A rubber strap holds a chromatography cartridge against an arm. Its free end is pulled tight by hand and must then be locked, and freed again for each new cartridge.

- The arm is a bar, 25 mm high and 20 deep. The strap, 22 x 2, lies along its front face.
- A knurled M5 thumb screw presses on the arm's back, in a dimple 5.2 across and 1.5 deep, at mid-height and 8 from the arm's end.
- Finger-tight at 0.3 N m, the screw pushes with about 300 N.
- The strap should be squeezed by about 0.3 when locked, and slide freely when released.
- The last 16 mm of the arm are free for it.
- Solvent splashes.
- One per system, 600 a year.

The simplest lock is a closed frame round arm and strap: the screw in its back draws its front bar onto the rubber. It is a plain outline 15 mm wide, milled from 6061 and anodised.

The opening is 25.6 high, 0.3 clear of the arm on each side. It is 23.7 deep: 20 for the arm, 1.7 for the squeezed strap and 2 between arm and back. Released, the strap has about 0.6 of slack; then the arm's edges meet the opening's rounded corners.

The front bar is 4 thick. With 300 N spread over the strap's width it bends at about 33 N/mm², far under the metal's yield. The pull in the 3 mm sides is only 300 / (2 x 3 x 15) = 3.3 N/mm². The back is 8 thick, which gives the M5 thread ten turns for a screw that is worked daily.

CAD program (CadQuery, mm):

```python
"""Buckle. A frame round arm and strap: the thumb screw in its back draws its front bar onto the strap.
z runs along the strap, x along the arm's height from its middle, and y toward the arm's back: the arm lies from y = 8 to 28."""

import cadquery as cq

SQUEEZE = 0.3  # of the strap under the front bar
CLAMP_H = 25
CLAMP_FACE = 8
CLAMP_BACK = 28
STRAP_T = 2
STRAP_FACE = CLAMP_FACE - STRAP_T + SQUEEZE
BUCKLE_W = 15
BUCKLE_BAR = 4
BUCKLE_SIDE = 3
BUCKLE_BACK = 8
BUCKLE_LIFT = 2


def slab(w, d, r, height, y):
    """A rounded rectangle centred on y, standing on z = 0."""
    return (
        cq.Workplane("XY", origin=(0, y, 0))
        .rect(w, d)
        .extrude(height)
        .edges("|Z")
        .fillet(r)
    )


h, back = CLAMP_H + 0.6, CLAMP_BACK + BUCKLE_LIFT
y0, y1 = STRAP_FACE - BUCKLE_BAR, back + BUCKLE_BACK

frame = slab(h + 2 * BUCKLE_SIDE, y1 - y0, 2, BUCKLE_W, (y0 + y1) / 2)
window = slab(h, back - STRAP_FACE, 2.2, BUCKLE_W, (back + STRAP_FACE) / 2)
screw_hole = (
    cq.Workplane("XZ", origin=(0, y1, BUCKLE_W / 2))
    .circle(5 / 2)
    .extrude(BUCKLE_BACK)
)

result = frame.cut(window).cut(screw_hole)
```
